A vehicle's travel gearmotor must come out through the nose in one piece for repair. This part carries it and closes the way out.

Datum: drive axle's centre, seen from the front.

- Opening in the 15 mm nose wall: 175 to each side, up to 130 above the axle, open below. The wall goes on to 600 at each side and 185 above.
- Gearmotor, 81 kg, its centre of mass about 360 behind its foot: flat foot in the plane of the wall's outer face, four M16 threads at ±75 across and ±60 in height.
- Torque about the axle: 560 N m rated, 1,200 peak.
- A rubber buffer with an M12 stud stands on the middle, 85 above the axle.
- The drive must return to the same place after removal.
- Stay at least 40 above the floor, which lies 165 below the axle.
- 20 a year.

A flat plate on the outside of the nose does the job: once the front wheel units are drawn, undo its screws and the drive comes out with it. It is plasma-cut from 15 mm S355, 460 × 295, and overlaps the opening by 55 at each side. Its lower edge stands 50 above the floor.

Eight M12 screws stand in two columns, 205 from the middle. Two 10 mm dowels, reamed together with the nose wall, bring the drive back to its place.

The drive's weight hangs about 0.36 m behind the plate and adds 81 × 9.81 × 0.36 = 290 N m to the torque. At peak the upper pair of foot bolts then pulls with 1,490 / 0.12 = 12.4 kN. One bolt's 6.2 kN acts 130 mm from its screw column, which makes 810 N m. Half the plate's height less a bolt hole, 130 × 15²/6 = 4,900 mm³, then sees about 165 N/mm², just under half the yield strength.

The buffer's M12 thread is cut straight into the plate.

CAD program (FreeCAD, mm):

```python
"""Drive plate. y runs across from the middle and z up from the floor, so the axle's centre lies at z = 165; the face at x = 0 lies on the nose wall."""

import FreeCAD as App
import Part
from FreeCAD import Vector

CLEAR = {3: 3.4, 4: 4.5, 5: 5.5, 6: 6.6, 8: 9, 10: 11, 12: 13.5, 14: 15.5, 16: 17.5, 20: 22}  # ISO 273


def grid(us, vs):
    return [(u, v) for u in us for v in vs]


def pair(size, about=0):
    return (about - size, about + size)


def row(count, pitch, about=0):
    return [about + (k - (count - 1) / 2) * pitch for k in range(count)]


WHEEL_D = 330
AXLE_Z = WHEEL_D / 2
NOSE_T = 15
FLOOR_Z = 50
DECK_Z = 350
DRIVE_PLATE = (230, (FLOOR_Z, DECK_Z - 5))
DRIVE_PLATE_SCREWS, DRIVE_PLATE_DOWELS, TRAVEL_BOLTS = grid(pair(205), row(4, 75, 197)), grid(pair(205), [197]), grid(pair(75), pair(60, AXLE_Z))
TRAVEL_BUFFER_Z = 250


def holes(points, d):
    """Cylinders along x for round holes through the plate."""
    return [Part.makeCylinder(d / 2, NOSE_T + 2, Vector(-1, y, z), Vector(1, 0, 0)) for y, z in points]


def make_drive_plate():
    half, zs = DRIVE_PLATE
    plate = Part.makeBox(NOSE_T, 2 * half, zs[1] - zs[0], Vector(0, -half, zs[0]))
    corners = [e for e in plate.Edges if abs(e.Length - NOSE_T) < 1e-6]
    plate = plate.makeFillet(10, corners)
    tools = holes(DRIVE_PLATE_SCREWS, CLEAR[12])
    tools += holes(DRIVE_PLATE_DOWELS, 10)
    tools += holes(TRAVEL_BOLTS, CLEAR[16])
    tools += holes([(0, TRAVEL_BUFFER_Z)], 12)
    return plate.cut(tools)


result = make_drive_plate()
Part.show(result)
```
